- Cover for a small toothed belt drive under a figure's clothes. Cloth must not reach the belt.
- It sits on a flat plate, which is the datum. Pulley centres are 81.9 mm apart.
- In the figure the plate faces down and the cover hangs from it. Heights here are given as if it faced up.
- A round hip joint, 64 mm in diameter, stands square to the plate beside the cover, and starts 11 mm above the plate. Its axis lies 60.9 mm from the large pulley's toward the small one, and 52.4 mm to one side of the centre line.
- Large pulley: 40.4 mm over its flanges. Small pulley: 21.3 mm. Both end 19.6 mm above the plate.
- The small pulley can shift 0.5 mm when the belt is tightened.
- Two M3 threads in the plate, halfway between the pulleys, 24.35 mm either side of the centre line.
- Up to 1,500 rpm, dry, indoors. No load but the cloth and a fitter's hand.
- It comes off for belt checks. Two a year.

For two pieces a year a closed, thin-walled hood is easiest to sinter in PA12, with no tool and no joints.

The inside follows the belt: radius 22.5 mm round the large pulley and 13 mm round the small one, joined by straight sides. That leaves 2.3 mm beside both, and still 1.8 mm after the small pulley has shifted. The room is 20.6 mm high, 1 mm over the pulleys' ends.

Walls and roof are 1.6 mm. The outer edge is rounded with the same 1.6 mm, so the corner keeps its thickness and doesn't catch the cloth. Two ears, 3 mm thick, take the M3 screws outside the walls, where a key reaches them straight from above.

The ears sit 5 mm from halfway, toward the large pulley, so that the cover comes straight off for a belt check. Halfway, one ear would overlap the hip joint by 2.0 mm, and the 2.3 mm beside the pulleys would leave only 0.3 mm to dodge it. Here the ear passes the joint with 1.1 mm to spare. Both threads in the plate must move the same 5 mm, which is asked of the plate's designer.

The model, in build123d:

```python
"""Waist belt guard. z = 0 lies on the plate."""

import math
from collections import namedtuple
from build123d import *

CLEAR = {2.5: 2.9, 3: 3.4, 4: 4.5, 5: 5.5, 8: 9, 10: 11, 12: 13.5}
BALL_FLANGE = 1.1
SPACER_T = 1.5
Belt = namedtuple("Belt", "name pitch width land back tooth small large teeth gear motor plate guard_r")
BELTS = {"Elbow": Belt("GT2", 2, 6, 0.254, 0.376, (0.55, 0.7), 20, 30, 95, 14, 40, 8, (13, 11)),
         "Waist": Belt("HTD 3M", 3, 9, 0.381, 0.8, (0.95, 1.15), 20, 40, 85, 20, 50, 12, (22.5, 13))}
PULLEY_FLANGE = 1
PULLEY_HUB = 5
GUARD_WALL, GUARD_EAR, GUARD_EAR_R, GUARD_EAR_T = 1.6, 5, 4.5, 3
GUARD_EAR_SHIFT = 5  # from halfway toward the large pulley, so that the ear passes the hip joint
BELOW = (Align.CENTER, Align.CENTER, Align.MAX)


def outline(*discs):
    """What a band encloses that runs anticlockwise round these discs (x, y, radius). A negative radius is a hollow corner."""
    runs, edges = [], []
    for (x0, y0, r0), (x1, y1, r1) in zip(discs, discs[1:] + discs[:1]):
        out = math.atan2(y1 - y0, x1 - x0) - math.acos((r0 - r1) / math.hypot(x1 - x0, y1 - y0))
        normal = Vector(math.cos(out), math.sin(out))
        runs.append((Vector(x0, y0) + normal * r0, Vector(x1, y1) + normal * r1))
    for (a, b), (c, _) in zip(runs, runs[1:] + runs[:1]):
        edges.append(Edge.make_line(a, b))
        if (c - b).length > 1e-6:
            edges.append(Edge.make_tangent_arc(b, (b - a).normalized(), c))
    return Face(Wire(edges))


def drill(places, d, depth):
    with Locations(*places):
        Cylinder(d / 2, depth, align=BELOW, mode=Mode.SUBTRACT)


def pitch_r(belt, teeth):
    return teeth * belt.pitch / (2 * math.pi)


def belt_centres(belt):
    large, small, centres = pitch_r(belt, belt.large), pitch_r(belt, belt.small), belt.teeth * belt.pitch / 3
    for _ in range(6):
        slant = math.asin((large - small) / centres)
        centres = (belt.teeth * belt.pitch - math.pi * (large + small) - 2 * slant * (large - small)) / (2 * math.cos(slant))
    return round(centres, 1)


def pulley_z(belt):
    return belt.plate + BALL_FLANGE + SPACER_T


def pulley_length(belt):
    return 2 * PULLEY_FLANGE + belt.width + 1 + PULLEY_HUB


def guard_ears(belt, z):
    return [Pos(belt_centres(belt) / 2 - GUARD_EAR_SHIFT, y * (sum(belt.guard_r) / 2 + GUARD_WALL + GUARD_EAR), z) for y in (-1, 1)]


name = "Waist"

belt = BELTS[name]
(large, small), centres, room = belt.guard_r, belt_centres(belt), pulley_z(belt) - belt.plate + pulley_length(belt) + 1
with BuildPart() as guard:
    extrude(outline((0, 0, large + GUARD_WALL), (centres, 0, small + GUARD_WALL)), room + GUARD_WALL, dir=(0, 0, 1))
    fillet(guard.edges().group_by(Axis.Z)[-1], GUARD_WALL)
    extrude(outline(*[(at.position.X, at.position.Y, GUARD_EAR_R) for at in guard_ears(belt, 0)]), GUARD_EAR_T, dir=(0, 0, 1))
    extrude(outline((0, 0, large), (centres, 0, small)), room, dir=(0, 0, 1), mode=Mode.SUBTRACT)
    drill(guard_ears(belt, GUARD_EAR_T), CLEAR[3], GUARD_EAR_T)

result = guard.part
```
